Behind a screwed cover in an air shower's wall lies a bay with cables and switchgear. A seal round the cover keeps the bay's dust out of the clean chamber.

Positions are from the cover's middle.

- Cover: flat sheet, 718 mm wide, 263 mm high and 1.2 mm thick.
- Seat: flat from 330 to 356 mm out at each side, and from 107.5 mm outward above and below.
- Four M5 screws, 344 mm to each side, 79.5 mm above and 80.5 mm below the middle. Each passes through a spacer 10 mm across and 2 mm high, which sets the gap between cover and seat.
- No pressure difference across the seal.
- It stays on the cover when that is taken off.
- Room air at -5 to 45 °C and up to 85% humidity; isopropanol may reach the edge when the wall is wiped.
- Needed: 600 a year.

The gap is 2 mm at the screws, so 3 mm foam is squeezed by a third there. Closed cells keep damp and alcohol from soaking in, and an adhesive face holds it to the cover.

It is a single frame, 716 x 261 mm, so no joint can open at a corner. It stays 1 mm inside the cover's edge all round.

The side bars are 26 mm wide because the screws pass through them. Their 10 mm holes fit the spacers and leave 7 mm of foam toward the bay and 9 mm outside. The upper and lower bars have no holes and are 18 mm wide. The inner edge stays on the seat, by 2 mm at the sides and 5 mm above and below.

At about 15 kPa, a full squeeze takes 37,200 mm² × 0.015 = 560 N, or 140 N a screw. The thin cover can't hold that squeeze between screws 688 mm apart. There the upper and lower bars would push with 36 × 0.015 = 0.54 N/mm, and a steel sheet 263 x 1.2 mm (38 mm⁴) would bow 5 × 0.54 × 688⁴ / (384 × 200,000 × 38) = 207 mm, where 1 mm is enough to free the foam. So without stiffening the middle of both bars is left with practically no squeeze, and dust can pass.

The cover's designer is therefore asked for a steel angle 30 x 20 x 1.5 mm, 640 mm long, welded to the cover's back along each long edge: the 30 mm leg stands into the bay, its outer face 103 mm from the middle, and the foot points toward the middle. Each angle (6,900 mm⁴) carries 0.27 N/mm and bows 5 × 0.27 × 688⁴ / (384 × 200,000 × 6,900) = 0.6 mm under a full squeeze, so the foam stays squeezed all along. The gasket's window clears the angles by 9.5 mm above and below and by 12 mm at their ends. On a cover without them the gasket doesn't seal.

A rule die cuts outline, window and holes in one stroke.

The part in OpenSCAD (millimetres):

```openscad
// Service gasket.

$fn = 96;

CEILING = 2100;
BAY = 360;
PANEL_GAP = 1;
PANEL_FOAM = 3;
FOAM_R = 3;
FOAM_HOLE = 10;
HIGH_SEAM = 1835;
PANEL_W = 2 * (BAY - PANEL_GAP);
SERVICE_PANEL = [HIGH_SEAM + PANEL_GAP, CEILING - PANEL_GAP];
PANEL_SCREW_Y = 344;
SERVICE_SCREWS = [for (s = [-1, 1], z = [1887, 2047]) [s * PANEL_SCREW_Y, z]];
// a panel's gasket: its widths at side and end, and how far it keeps from the upper and lower edge
SERVICE_FOAM = [26, 18, 1];

function middle(span) = (span[0] + span[1]) / 2;

function on_panel(span, points) = [for (p = points) [p[0], p[1] - middle(span)]];

module rounded_rectangle(size, radius) {
    offset(r = radius)
        square([size[0] - 2 * radius, size[1] - 2 * radius], center = true);
}

// Round holes at points.
module holes(points, d) {
    for (p = points)
        translate(p)
            circle(d = d);
}

module gasket(size, border, t, points = []) {
    linear_extrude(height = t)
        difference() {
            rounded_rectangle(size, FOAM_R);
            holes(points, FOAM_HOLE);
            rounded_rectangle(size - 2 * border, FOAM_R);
        }
}

span = SERVICE_PANEL;
foam = SERVICE_FOAM;
screws = SERVICE_SCREWS;

size = [PANEL_W - 2 * PANEL_GAP, span[1] - span[0] - 2 * foam[2]];

gasket(size, [foam[0], foam[1]], PANEL_FOAM, on_panel(span, screws));
```
